Each drive housing of a robot arm is closed by a plastic cap, held at three points by M3 x 8 countersunk screws that come in radially through the housing's 4 mm wall. A separate piece at each point must link cap and screw. Measured from the screw's axis along the wall, the cap's rim begins 10.6 mm above it at two points and 14 mm at the third, and a flat bonding pad runs up inside the cap, at least 8 mm wide. The pad's face lies 0.3 mm further in than the wall's inner face. The tightest housing leaves 5.5 mm behind its wall and 5.4 mm below the screw, and its inner radius is 48.5 mm. The piece has to find its way into the housing as the cap is pushed on. A hand may pull a cap with 150 N. Eighteen go into each arm, 10,800 a year.

At 10,800 a year a flat piece blanked from steel strip costs little, and steel holds an M3 thread that plastic would lose after a few repairs. DC01 is used, zinc plated, with the hole drilled and tapped after blanking.

- **Thickness:** 3 mm gives six turns of M3 thread and fits the 5.5 mm behind the wall.
- **Length:** 32 mm, of which 28 mm lie above the screw. At least 14 mm of that is bonded to the pad; over 7 mm of width, a 150 N pull on one tab is 150 / 98 = 1.5 MPa.
- **Width:** at 7 mm the flat face's edges still clear the curved wall by about 0.17 mm before the screw draws the tab tight.
- **Tip:** it ends 4 mm below the screw. A 30° bevel, 1 mm deep on the outer face, leads it into the housing's mouth. The corners have 2 mm radii.

The model, in build123d:

```python
"""Cap tab. Reaches down behind the housing's wall, where a screw draws it tight.

The origin is on the screw's axis, in the face away from the wall. -x points up into the cap, +z out to the wall.
"""

import math
from build123d import *

CAP_SCREW = (3, 8)
TAB_W = 7
TAB_L = 32
TAB_T = 3
TAB_CORNER = 2
TAB_BELOW = 4
TAB_LEAD, TAB_LEAD_ANGLE = 1, 30  # leads a tab's tip into the housing's mouth


def sin(a):
    return math.sin(math.radians(a))


def cos(a):
    return math.cos(math.radians(a))


with BuildPart() as tab:
    with BuildSketch():
        with Locations((TAB_BELOW, 0)):
            RectangleRounded(TAB_L, TAB_W, TAB_CORNER, align=(Align.MAX, Align.CENTER))
        Circle(CAP_SCREW[0] / 2, mode=Mode.SUBTRACT)
    extrude(amount=TAB_T)
    split(bisect_by=Plane((TAB_BELOW, 0, TAB_T - TAB_LEAD), z_dir=(sin(TAB_LEAD_ANGLE), 0, cos(TAB_LEAD_ANGLE))), keep=Keep.BOTTOM)

result = tab.part
```
